- Job: one of two cross pins by which an excavator's quick coupler picks up a sorting grapple.
- The coupler grips an 80 mm pin anywhere between two upright cheeks, 590 mm apart inside.
- Measured from the middle of the pin, each cheek runs from 295 to 320 mm and a collar on its outer face from 320 to 340 mm. Both are bored 80 mm, in line.
- The pin is fixed for good and never turns in the cheeks. Only the collars' outer ends can be reached to fix it.
- Load: 150 kN static, spread evenly between the cheeks, doubled by shock.
- Outdoors, with grit and rain; the coupler's hooks rub on it.
- 300 a year.

With shock the pin carries 300 kN over 590 mm. Taken as simply supported, it bends with 300 × 0.59 / 8 = 22 kN m, which is 440 MPa on 80 mm. S355 would yield, and the coupler doesn't allow a thicker pin, so the material has to do it: heat-treated 42CrMo4 bar, turned on a centre.

The pin is 79.8 mm across, which lets it slide through four bores in line. It is 680 mm long and ends flush with the collars. A chamfer about 3 mm deep at each end makes the groove for the weld. This steel hardens and cracks beside a cold weld, so it is welded in warm. No shoulders, flats or cross holes: nothing has to be located, and each would raise the stress.

CAD program (CadQuery, mm):

```python
"""Carrier pin."""

import cadquery as cq

PLAY = 0.1  # all round the pin in its bores, before it is welded
ADAPTER_INSIDE = 295
ADAPTER_T = 25
CARRIER_PIN_D = 80
CARRIER_COLLAR_T = 20
CARRIER_PIN_HALF = ADAPTER_INSIDE + ADAPTER_T + CARRIER_COLLAR_T


def turned(*profile):
    """The half section of a round piece, from (diameter, z) points."""
    return cq.Workplane("XZ").polyline([(d / 2, z) for d, z in profile]).close()


def solid_section(profile):
    return turned((0, profile[0][1]), *profile, (0, profile[-1][1]))


CARRIER_PIN_PROFILE = [
    (CARRIER_PIN_D - 6, -CARRIER_PIN_HALF),
    (CARRIER_PIN_D - 2 * PLAY, 3 - CARRIER_PIN_HALF),
    (CARRIER_PIN_D - 2 * PLAY, CARRIER_PIN_HALF - 3),
    (CARRIER_PIN_D - 6, CARRIER_PIN_HALF),
]

pin = solid_section(CARRIER_PIN_PROFILE).revolve(360, (0, 0, 0), (0, 1, 0))

result = pin
```
